Seven motor controllers and a contactor sit in a sealed underwater housing. Their heat has to reach the rear cap, which the sea cools. This part carries it there and supports the electronics tray.

Datum: housing axis and the cap's flat inner face; distances run forward from that face.

- Heat: 42 W with all motors at full power. Under the controllers it may be 25 K warmer than the cap.
- Cap: pocket 136 mm in diameter, M4 threads at x ±18 and ±54, 6 mm above the axis.
- Tray: 124 mm wide, underside 1 mm below the axis, beginning at 32 mm. M4 screws at x ±37.5, at 40 and 101 mm.
- Controllers: 13.5 x 40 mm each, side by side at 15 mm pitch, centred at 86 mm, below.
- Their clamp, which also carries the contactor: M3 screws at x ±57.5, at 72 and 100 mm.
- Two 2 mm sensor leads must pass upward near the cap.
- 30 a year.

The heat travels 86 mm from the middle of the controllers to the cap, so section matters most. I use the tray's full 124 mm width and 11 mm thickness in 6061-T6: 42 x 0.086 / (167 x 0.124 x 0.011) = 16 K. That leaves 9 K for the grease joint and the narrowing at holes.

At the cap the plate turns up into a foot, 8 mm thick and 13 mm high. With the plate's own edge it gives a contact face of 124 x 24 mm, and the foot has the four screw holes that press it on the cap. Plate and foot are milled from one block, because a joint between them would hold the heat back.

The plate is 109 mm long and ends just beyond the controllers. Its flat underside takes them directly. Tray and clamp screw into threads through the plate, so no nuts are needed in a tight housing. A 12 mm hole with chamfered edges passes the sensor leads 24 mm from the cap.

The part in CadQuery (millimetres):

```python
"""Heat bridge. Carries the tray, and leads the heat of controllers and contactor into the rear cap, where its foot lies on thermal grease. z = 0 is the tray's underside, 1 mm below the housing's axis; y runs aft, and the cap's inner face is at y = 96."""

import cadquery as cq

SIDES = (1, -1)
CLEAR = {2: 2.4, 2.2: 2.6, 2.9: 3.4, 3: 3.4, 4: 4.5, 4.2: 4.5, 5: 5.5, 8: 9}  # clearance holes
LEAD_IN = 0.5
MID_Y = -56  # middle of the housing's tube
FRONT_Y = -220  # front end of the housing's tube
REAR_Y = 2 * MID_Y - FRONT_Y
CAP_FLOOR = 12
TRAY_W = 124
TRAY_SCREWS = [(s * 37.5, y) for s in SIDES for y in (-5, 56)]
BRIDGE_T, BRIDGE_FRONT, BRIDGE_REAR, BRIDGE_FOOT_T, BRIDGE_FOOT_H = 11, -13, REAR_Y - CAP_FLOOR, 8, 13
BRIDGE_SCREWS_X = (-54, -18, 18, 54)
BRIDGE_SCREW_H = 7
ESC_Y = 10
CLAMP_HOLES = [(a * 57.5, b * 14) for a in SIDES for b in SIDES]
SENSOR_HOLE = (10, 72)
SENSOR_HOLE_D = 12


def shifted(holes, y):
    return [(a, y + b) for a, b in holes]


BRIDGE_THREADS = {3: shifted(CLAMP_HOLES, ESC_Y), 4: TRAY_SCREWS}
BRIDGE_FOOT_PLACES = [(x, BRIDGE_SCREW_H) for x in BRIDGE_SCREWS_X]


foot = cq.Workplane("XY", origin=(0, BRIDGE_REAR - BRIDGE_FOOT_T, 0)).box(
    TRAY_W, BRIDGE_FOOT_T, BRIDGE_FOOT_H, centered=(True, False, False)
)
bridge = (
    cq.Workplane("XY", origin=(0, BRIDGE_FRONT, -BRIDGE_T))
    .box(TRAY_W, BRIDGE_REAR - BRIDGE_FRONT, BRIDGE_T, centered=(True, False, False))
    .union(foot)
    .copyWorkplane(cq.Workplane("XY"))
    .pushPoints([SENSOR_HOLE])
    .hole(SENSOR_HOLE_D)
    .edges("%CIRCLE")
    .chamfer(2 * LEAD_IN)
)
for d, places in BRIDGE_THREADS.items():
    bridge = bridge.pushPoints(places).hole(d)  # tapped
bridge = (
    bridge.copyWorkplane(cq.Workplane("XZ", origin=(0, BRIDGE_REAR - BRIDGE_FOOT_T, 0)))
    .pushPoints(BRIDGE_FOOT_PLACES)
    .hole(CLEAR[4], BRIDGE_FOOT_T)
)

result = bridge
```
